This part carries a wafer lift's column and lower screw bearing on a pedestal. Datum: screw axis; x forward, z up from the pedestal. Sizes in mm.

- Pedestal: M5 threads at x -68 and 40, y ±63.5; front edge at x 47, not to be passed.
- Column: x -50 to 24, 142 wide; M5 threads at x -43.5 and 12.5, y ±63; two 4 mm pins, 4 proud, at x 9.5, y ±35.
- Bearing: 22 x 7, its top level with the column's end, free to slide. The screw's tip lies 9.5 below that end.
- Stop buffer: 20 across, M6 thread from below, x 29.5.
- Front cover: 3 thick, 96 wide, back at x 41; M3 screws at y ±37, z 5, heads 1.7 high.
- Load: up to 575 N upward at x 278, when the arm lands on something.
- 200 a year, dry room.

The part must sit flat on the pedestal and hold column and bearing in line. I mill it from 6061-T6 plate in three set-ups and anodise it.

- **Thickness, 13:** the bearing's seat is 8 deep, which leaves 1 for sliding. An 18 mm relief goes 2.5 deeper for the screw's tip, and 2.5 stays as a floor.
- **Screws from below:** the column's and the buffer's heads are sunk 6 and 7, so nothing stands out of the seating face. The mounting screws go in from above, outside the column.
- **Pins:** two reamed 4.03 holes line the bearing up with the column.
- **Load:** it tips the plate about its rear edge at x -76. Each front screw sees 575 x 354 / 116 / 2 = 877 N, which is little for M5.
- **Notch:** 6 deep and 96.4 wide, it keeps the cover and its screw heads, 4.7 together, behind the pedestal's edge.

The part in OpenSCAD (millimetres):

```openscad
// Foot plate.

$fn = 96;
eps = 0.01;

PITCH = [[2, 0.4], [3, 0.5], [4, 0.7], [5, 0.8], [6, 1]];
CLEAR = [[2, 2.2], [3, 3.4], [4, 4.5], [5, 5.5], [6, 6.6]];
COUNTERBORE = [[2, 4.2], [3, 6.5], [4, 7.5], [5, 10], [6, 11]];
TAP_DEEP = [[3, 7.5], [4, 10], [5, 12]];  // blind threads
EDGE = 0.5;  // chamfers on handled edges
LEAD_IN = 0.3;  // chamfers at the mouths of fits
REAM_STOCK = 0.2;  // the drill before a reamer is so much smaller,
REAM_PAST = 1;  // and goes so much deeper
SLIP = 0.03;
DOWEL_D = 4;
DOWEL_ROOM = 4.5;
PLATE_W = 144;
FOOT_T = 13;
FOOT_BACK = -76;
FOOT_FRONT = 47;
FOOT_CORNER = 2;
MOUNT_HOLES = [for (x = [-68, 40], y = [-63.5, 63.5]) [x, y]];
END_SINK = 6;  // counterbores of the M5 screws, mounting and column
PORTS = [for (x = [-43.5, 12.5], y = [-63, 63]) [x, y]];
COLUMN_DOWELS = [for (y = [-35, 35]) [9.5, y]];  // they put the bearing's seat in line with the column
COVER_X = 41;
COVER_NECK_W = 96;
COVER_PLAY = 0.4;  // the notch is so much wider than the cover
COVER_HOLE_EDGE = 5;
COVER_LOW_HOLES = [for (y = [-37, 37]) [y, COVER_HOLE_EDGE]];
BUFFER_X = 29.5;
BUFFER_M = 6;
BUFFER_SINK = 7;
B608 = [8, 22, 7, 12.5];  // bearing 608: bore, outside, width, inner ring's outside
FLOAT_DEEP = 8;
FLOAT_RELIEF_DEEP = 10.5;
SHOULDER_BORE = 18;

// Places for tools that cut down along -z from their origin.
module on_top(points) {
    for (p = points) translate([p[0], p[1], FOOT_T]) children();
}

module on_bottom(points) {
    for (p = points) translate([p[0], p[1], 0]) rotate([180, 0, 0]) children();
}

module on_x(x, points) {
    for (p = points) translate([x, p[0], p[1]]) rotate([0, 90, 0]) children();
}

module bore(d, depth) {
    translate([0, 0, -depth]) cylinder(d = d, h = depth + eps);
}

// Blind threads, drilled three pitches deeper.
module tap(d) {
    depth = lookup(d, TAP_DEEP);
    pitch = lookup(d, PITCH);
    bore(d, depth);
    bore(d - pitch, depth + 3 * pitch);
}

// A screw's hole through the plate, with room for its head.
module counterbore(d, sink) {
    bore(lookup(d, CLEAR), FOOT_T + eps);
    bore(lookup(d, COUNTERBORE), sink);
}

// A bore that fits, with its lead-in.
module seat(d, depth) {
    bore(d, depth);
    translate([0, 0, -LEAD_IN])
        cylinder(r1 = d / 2, r2 = d / 2 + LEAD_IN + eps, h = LEAD_IN + eps);
}

module ream(d, depth) {
    bore(d, depth);
    bore(round((d - REAM_STOCK) * 10) / 10, depth + REAM_PAST);
}

module outline() {
    x0 = FOOT_BACK;
    x1 = FOOT_FRONT;
    y = PLATE_W / 2;
    c = FOOT_CORNER;
    polygon([
        [x0 + c, -y], [x1 - c, -y], [x1, -y + c], [x1, y - c],
        [x1 - c, y], [x0 + c, y], [x0, y - c], [x0, -y + c]
    ]);
}

module blank() {
    hull() {
        linear_extrude(FOOT_T) offset(delta = -EDGE) outline();
        translate([0, 0, EDGE]) linear_extrude(FOOT_T - 2 * EDGE) outline();
    }
}

module foot() {
    difference() {
        blank();
        // the cover's seat
        translate([COVER_X, -(COVER_NECK_W + COVER_PLAY) / 2, -eps])
            cube([FOOT_FRONT - COVER_X + eps, COVER_NECK_W + COVER_PLAY, FOOT_T + 2 * eps]);
        on_top(MOUNT_HOLES) counterbore(5, END_SINK);
        on_bottom(PORTS) counterbore(5, END_SINK);
        on_bottom([[BUFFER_X, 0]]) counterbore(BUFFER_M, BUFFER_SINK);
        on_top([[0, 0]]) {
            seat(B608[1], FLOAT_DEEP);  // floating bearing
            bore(SHOULDER_BORE, FLOAT_RELIEF_DEEP);
        }
        on_top(COLUMN_DOWELS) ream(DOWEL_D + SLIP, DOWEL_ROOM);
        on_x(COVER_X, COVER_LOW_HOLES) tap(3);
    }
}

foot();
```
